The belt drive of a robot vacuum turns its brush roller through this part. Distances run outward along the roller's axis from the drive case's back face.

- Belt: round-tooth, 1.5 mm pitch, 4 mm wide, from 8.3 to 12.3. This end needs 55 teeth. The motor's pulley has a flange on the inner side only.
- Bearings: a bronze bush, bore 8 mm, from 0 to 6, and a 6.15 mm hole in the case's cover, 14 to 15.8.
- Case: inside radius 14.3 round the belt. It is open below, where the chassis' floor lies 14.1 mm under the roller's axis.
- Roller: a square socket, 4.9 mm across flats and 5 mm deep, whose mouth is at -1.2. The roller is pulled off it for cleaning.
- Torque 0.037 N m, peaks of 0.15 N m, at 1,360 rpm.
- Hair and fine dust are near.

Quantity: 60,000 a year.

Pulley, shaft and coupling turn as one, so I mould them as one piece of acetal. It runs well in bronze, and there is no joint to slip.

The 55 grooves stand on a rim about 26 mm across. A flange on the outer side, 27.3 mm across, works with the motor pulley's inner flange to keep the belt on, and still clears the case, and the chassis' floor by 0.5 mm.

The belt pulls between two bearings: a 7.8 mm journal in the bush and a 5.9 mm one in the cover. Peak pull is 0.15 N m / 13.1 mm = 11 N.

The drive ends in a 4.75 mm square, 4.3 mm long, slightly tapered so that the roller slips on and off. At the peak its shear stress is 150/(0.208 x 4.7³) = 7 MPa. The square is solid.

A 3.4 mm hole cores the thick shaft, and an annular recess the pulley. Without them those masses would sink and pull the grooves out of round.

CAD program (CadQuery, mm):

```python
"""Roller pulley."""

import math
import cadquery as cq

DRAFT = 1
RIB_DRAFT = 0.5
ROLLER_HUB_Y = 72.8
HOOD_Y1 = 74
BELT_PITCH = 1.5
BELT_W = 4
BELT_Z = 8.3
PULLEYS = (55, 15)
BELT_CASE_DEPTH = 14
PULLEY_BUSH = (8, 11, 6)

BELT_RADII = [teeth * BELT_PITCH / (2 * math.pi) for teeth in PULLEYS]
BELT_LAND = 0.2
BELT_TOOTH = 0.5


def grooved(teeth):
    """A pulley for the 1.5 mm round-tooth belt, with a groove on its x axis."""
    r = teeth * BELT_PITCH / (2 * math.pi) - BELT_LAND
    groove = [(0.3, -0.62), (0.3, 0.62), (-BELT_TOOTH - 0.05, 0.22), (-BELT_TOOTH - 0.05, -0.22), (0.3, -0.62)]
    return cq.Sketch().circle(r).parray(r, 0, 360, teeth).polygon(groove, mode="s").reset()


def up(z):
    return cq.Workplane("XY", origin=(0, 0, z))


def down(z):
    return cq.Workplane("YX", origin=(0, 0, z))


z0, z1, peg = BELT_Z - 0.2, BELT_Z + BELT_W + 0.3, ROLLER_HUB_Y + 0.15 - HOOD_Y1

result = (
    up(z0).placeSketch(grooved(PULLEYS[0])).extrude(z1 - z0)
    .union(up(z1).circle(BELT_RADII[0] + 0.5).extrude(0.9))  # this flange and the motor pulley's keep the belt between them
    .cut(down(z1 + 0.9).circle(21 / 2).circle(8 / 2).extrude(0.9 + 2.5))
    .union(down(z0).circle(10 / 2).extrude(z0 - 6.15))
    .union(down(6.15).circle((PULLEY_BUSH[0] - 0.2) / 2).extrude(6.15 - peg, taper=RIB_DRAFT))
    .union(down(peg).polygon(4, 4.75 * math.sqrt(2)).extrude(4.3, taper=RIB_DRAFT))
    .union(up(z1).circle(8 / 2).extrude(BELT_CASE_DEPTH - 0.15 - z1))
    .union(up(BELT_CASE_DEPTH - 0.15).circle(5.9 / 2).extrude(1.8 + 0.15))
    .cut(down(BELT_CASE_DEPTH + 2).circle(3.4 / 2).extrude(BELT_CASE_DEPTH + 2 - (peg + 1.5), taper=DRAFT))
)
```
